Please design the cap for the small top-row keys of a flat keyboard; each console has 17, so we need 51,000 a year.

Take the circuit board's face as z = 0 and the key's centre as x = y = 0. A rubber dome under the centre has its top at z = 5.0, a knob 5 mm across down to z = 3.8, and below it a skirt that widens to 9.4 at its foot on the mat. It snaps at about 0.7 N, makes contact after 2.0 mm and gives another 0.5 when struck hard. It also returns the key. The mat round it is 0.9 thick.

The cap slides in a frame from z = 4.6 to 8.5, whose opening is 15.16 x 12.4 at the bottom and slightly wider at the top. The frame must keep the cap from coming out upward. Neighbours repeat every 16.76 mm sideways; the cell is 14 mm deep. A folded screen shuts down to z = 11.9. Fingers, skin oil and dry room air are all it meets.

At 51,000 a year this is a moulded ABS cap, hollow, with even 1.2 mm walls and 1 degree of draft. It is 14.76 x 12 at the foot, so it has 0.2 of play a side in the frame.

It stands from z = 3.8 to 11.4, half a millimetre under the shut screen. Two flanges, 0.8 thick, stick out 0.7 at front and back and catch 0.5 under the frame. There are none at the sides. At the full 2.5 mm of travel the foot is at 1.3, still 0.4 above the mat. The hollow measures 9.6 from front to back there, and the dome's skirt at rest 8.8 at that height. That leaves 0.4 a side, of which the cap's play takes at least half. The skirt bulges as it buckles, so try on the first caps, pushed to the front and to the back, that it doesn't rub.

A hollow stem, 4.2 across at its tip, reaches down from the crown to z = 4.9. That presses the dome by 0.1 at rest, so the key doesn't rattle. The stem is cored to keep its wall near 1 mm, but that doesn't avoid a sink mark in the crown: at its root the wall is 1.1 on a crown of 1.2, and it should be two thirds of the crown at most. Before the mould is cut, the core must grow from 2.2 to 2.8 across at the crown and from 2.4 to 3.0 at the tip, which leaves walls of 0.8 and 0.6. The top edges are bevelled.

The model, in FreeCAD:

```python
"""Function key. The solid's z = 0 is the cap's foot, 3.8 above the board's face.

The heights in the constants count from the console's underside, 10.1 below that face.
"""

import math

import FreeCAD as App
import Part
from FreeCAD import Vector

BOARD_T = 1.6
FLOOR_Z = 8
PITCH, TOP_ROW = 19, 14
LINER_T = 0.5
PRELOAD = 0.1
BOARD_Z = FLOOR_Z + LINER_T + BOARD_T  # the keyboard board's top
DOME_H = 5
KEY_Z, KEY_TOP, KEY_GAP, KEY_WALL, FLANGE_T, FLANGE_W = 13.9, 21.5, 2, 1.2, 0.8, 0.7
DRAFT = 1
CAPS = {"Function key": (15 * PITCH / 17, TOP_ROW)}


def rounded(w, d, radius, z=0, inset=0):
    """A rectangle with round corners, at height z and drawn in by inset all round."""
    x, y = w / 2 - radius, d / 2 - radius
    corners = [(x, y, 0), (-x, y, 90), (-x, -y, 180), (x, -y, 270)]
    arcs = [
        Part.makeCircle(radius - inset, Vector(cx, cy, z), Vector(0, 0, 1), start, start + 90)
        for cx, cy, start in corners
    ]
    edges = []
    for arc, following in zip(arcs, arcs[1:] + arcs[:1]):
        edges += [arc, Part.makeLine(arc.Vertexes[-1].Point, following.Vertexes[0].Point)]
    return Part.Wire(edges)


def cap(w, d, bottom, top, slope):
    """A hollow cap from z = 0 up: its two flanges catch under the frame, its stem presses on the dome."""
    h = top - bottom
    draft = math.tan(math.radians(DRAFT))
    drop = 1.6 * slope * math.cos(math.radians(DRAFT))  # height of the sloped rim
    shoulder = h - drop

    radius = 0.8 + slope
    key = Part.makeLoft(
        [
            rounded(w, d, radius),
            rounded(w, d, radius, shoulder, shoulder * draft),
            rounded(w, d, radius, h, h * draft + slope),
        ],
        True,
        True,
    )
    flanges = Part.Face(rounded(w - 2, d + 2 * FLANGE_W, 1)).extrude(Vector(0, 0, FLANGE_T))

    ceiling = h - KEY_WALL
    chamfer = 0.8 * slope
    chamfer_z = ceiling - chamfer * math.cos(math.radians(DRAFT))
    inner = (w - 2 * KEY_WALL, d - 2 * KEY_WALL, 0.3 + slope)
    hollow = Part.makeLoft(
        [
            rounded(*inner),
            rounded(*inner, chamfer_z, chamfer_z * draft),
            rounded(*inner, ceiling, ceiling * draft + chamfer),
        ],
        True,
        True,
    )

    reach = top - KEY_WALL - BOARD_Z - DOME_H + PRELOAD
    foot = Vector(0, 0, ceiling - reach)
    stem = Part.makeCone(2.1, 2.2, reach, foot).cut(Part.makeCone(1.2, 1.1, reach, foot))
    return key.fuse(flanges).cut(hollow).fuse(stem).removeSplitter()


def make_key(name):
    w, d = CAPS[name]
    return cap(w - KEY_GAP, d - KEY_GAP, KEY_Z, KEY_TOP, 1.3)


result = make_key("Function key")
Part.show(result)
```
